- A battery case slides forward into a quadcopter from the tail. This part guides it over the rear arm hinges and keeps it off the motor leads.
- Datum: x aft, y from the middle, z up from the ground.
- Battery: 29 mm wide at z = 34, top at z = 41.2.
- The fixed tunnel ahead has side walls at y = ±16.9 near x = 12.5, and a floor at z = 25.4 that ends at x = 17.4.
- Hinge screw heads at (22.6, ±16.4) reach z = 27.05.
- Posts of the lower shell end at z = 22.6, and posts of the top shell at z = 23.6, both at (41.1, ±16.5). A 1.4 mm screw joins each pair.
- Ribs of the top shell end at z = 42.5, at x = 12.5 to 13.5 and from y = ±16.1 outward.
- Three 1 mm leads rise on each side at x = 29.6.
- Loads: rubbing and misaligned insertion by hand.
- Yearly need: 200,000.

An inverted U does both jobs: its inside guides the battery and its outside carries the leads. It is moulded in ABS, 1 mm thick. The inner walls are 29.8 mm apart at the roof and widen downward by 0.6° a side, so the core draws out and the case runs free. The roof's underside, at z = 41.45, clears the battery by 0.25 mm. Its edge at the mouth has a 0.4 mm chamfer, which leads a crooked case in.

Over the hinges the walls end at z = 27.3, because the screw heads below reach 27.05. Behind them the walls run down to two 1 mm feet, which fill the gap between the posts and are clamped by screws that are there anyway. The front end needs no screw: an outward rib on each side centres it in the tunnel, and the top shell's ribs keep it down.

Two more ribs on each side form a channel for three 1 mm leads side by side. It is 3.5 mm wide at the roof, because the ribs thicken downward by 0.6° a side, which leaves 3.2 mm at z = 27.3. A channel 3.2 mm wide at the roof would leave only 2.9 mm there, which is 0.1 mm too little.

CAD program (build123d, mm):

```python
"""Tunnel cover."""

import functools
import math
from build123d import *

THIN = 1.0
DRAFT = 1.0
CLEAR_D = 1.6
BOSS_D = 3.2
TAIL_SCREWS = [(41.1, 16.5)]
TAIL_SCREW_Z = 23.6
TUNNEL_DRAFT = 0.6
SLEEVE, SLEEVE_HALF, SLEEVE_Z = [(12.1, 15.5), (36.8, 15.5), (36.8, 14.5), (38.6, 14.5), (43.5, 11.0)], 14.9, 41.45
SLEEVE_FOOT_Z = TAIL_SCREW_Z - THIN
SLEEVE_HEM = [(11.8, 25.45), (16.8, 25.45), (17.2, 27.3), (34.6, 27.3), (35.0, SLEEVE_FOOT_Z), (39.3, SLEEVE_FOOT_Z)]
SLEEVE_RIB_X, LEAD_WAY = 12.5, (29.6, 16.6, 3.5)  # the channel for a rear motor's leads: x, y, width at the roof; it narrows downward


def tan(angle):
    return math.tan(math.radians(angle))


def both_sides(half):
    """A whole outline from its right half."""
    return [*half, *((x, -y, *rest) for x, y, *rest in reversed(half))]


def outline(corners, inset=0.0):
    """A face on Plane.XY through corners (x, y, radius), its sides moved inward by inset."""
    if sum(a[0] * b[1] - a[1] * b[0] for a, b in zip(corners, [*corners[1:], corners[0]])) < 0:
        corners = corners[::-1]
    points, marks = [Vector(c[0], c[1]) for c in corners], []
    for k, p in enumerate(points):
        a, b = (p - points[k - 1]).normalized(), (points[(k + 1) % len(points)] - p).normalized()
        turn = math.atan2(a.cross(b).Z, a.dot(b))
        inward = Vector(-(a + b).Y, (a + b).X).normalized()
        p += inward * (inset / math.cos(turn / 2))
        r = corners[k][2] if len(corners[k]) > 2 else 0
        r = r and max(r - inset * math.copysign(1, turn), 0.6)
        run, bulge = r * abs(math.tan(turn / 2)), math.copysign(r / math.cos(turn / 2) - r, turn)
        marks.append((p - a * run, p + inward * bulge, p + b * run) if r else (p, None, p))
    edges = []
    for before, (start, middle, end) in zip(marks[-1:] + marks, marks):
        edges.append(Edge.make_line(before[2], start))
        if middle is not None:
            edges.append(Edge.make_three_point_arc(start, middle, end))
    return Face(Wire(edges))


def oblong(x0, x1, y0, y1, r=0):
    return [(x0, y0, r), (x1, y0, r), (x1, y1, r), (x0, y1, r)]


def drafted(corners, z0, z1, inset=0.0, draft=DRAFT):
    """An outline at z0, drawn up or down to z1 and narrowing by the draft."""
    face = outline(corners, inset)
    solid = Solid.extrude_taper(face, (0, 0, abs(z1 - z0)), draft) if draft else Solid.extrude(face, (0, 0, abs(z1 - z0)))
    return (solid if z1 > z0 else solid.mirror(Plane.XY)).translate((0, 0, z0))


def across(corners, y0, y1):
    """A side view (x, z, radius), drawn from y0 to y1."""
    return Solid.extrude(Plane.XZ.offset(-y0) * outline(corners), (0, y1 - y0, 0))


def post(at, z0, z1, d, draft=DRAFT):
    """A round boss or core pin that narrows from z0 toward z1, where it is d across."""
    plane, h = Plane((at[0], at[1], z0), x_dir=(1, 0, 0), z_dir=(0, 0, z1 - z0)), abs(z1 - z0)
    return Solid.make_cone(d / 2 + h * tan(draft), d / 2, h, plane) if draft else Solid.make_cylinder(d / 2, h, plane)


def pair(*shapes):
    """Shapes of the right side, and their mirror images on the left."""
    return [*shapes, *(s.mirror(Plane.XZ) for s in shapes)]


def pairs(*places):
    return [(x, side * y) for x, y in places for side in (1, -1)]


def strip(x0, x1, half, r=0):
    return oblong(x0, x1, -half, half, r)


def rib(x0, x1, y0, y1, z0, z1):
    return drafted(oblong(x0, x1, y0, y1), z0, z1, -abs(z1 - z0) * tan(0.6), 0.6)


def sleeve_room(half=SLEEVE_HALF, top=SLEEVE_Z):
    """The battery's way through the tunnel cover, which widens downward."""
    return drafted(strip(-10, 70, half), 20, top, -(top - 20) * tan(TUNNEL_DRAFT), TUNNEL_DRAFT)


@functools.cache
def make_tunnel_cover():
    """Guides the battery from the mouth to the tunnel, and walls the rear motors' leads off from it. The tail screws clamp its feet."""
    top, wall, (lead_x, _, lead_w), (screw_x, screw_y) = SLEEVE_Z + THIN, SLEEVE_HALF + THIN, LEAD_WAY, TAIL_SCREWS[0]
    end, (toe, _) = SLEEVE[1][0], SLEEVE_HEM[-1]
    with BuildPart() as cover:
        add(sleeve_room(wall, top))
        # a rib that centres it between the lower shell's sides, and two that hold the leads
        add(pair(*(rib(x, x + THIN, SLEEVE_HALF, wall + proud, 20, top) for x, proud in ((SLEEVE_RIB_X, 0.7), (lead_x - lead_w / 2 - THIN, 1.3), (lead_x + lead_w / 2, 1.3)))))
        add(across([*SLEEVE_HEM, (toe, TAIL_SCREW_Z), (end + 0.5, 27.3), (end, top), (SLEEVE[0][0], top)], -20, 20), mode=Mode.INTERSECT)
        roof_plate = drafted(both_sides(SLEEVE), SLEEVE_Z, top, 0, 0)
        add(roof_plate.chamfer(0.4, None, [e for e in roof_plate.faces().sort_by(Axis.Z)[0].edges() if e.center().X > SLEEVE[3][0]]))
        r = BOSS_D / 2
        add(pair(drafted([(end, SLEEVE_HALF), (screw_x + r, SLEEVE_HALF, 1.2), (screw_x + r, screw_y + r, 1.5), (toe, screw_y + r, 1), (end, wall)], SLEEVE_FOOT_Z, TAIL_SCREW_Z, 0, 0)))
        add([sleeve_room(), *(post(at, 20, 25, CLEAR_D, 0) for at in pairs(*TAIL_SCREWS))], mode=Mode.SUBTRACT)
    return cover.part


result = make_tunnel_cover()
```
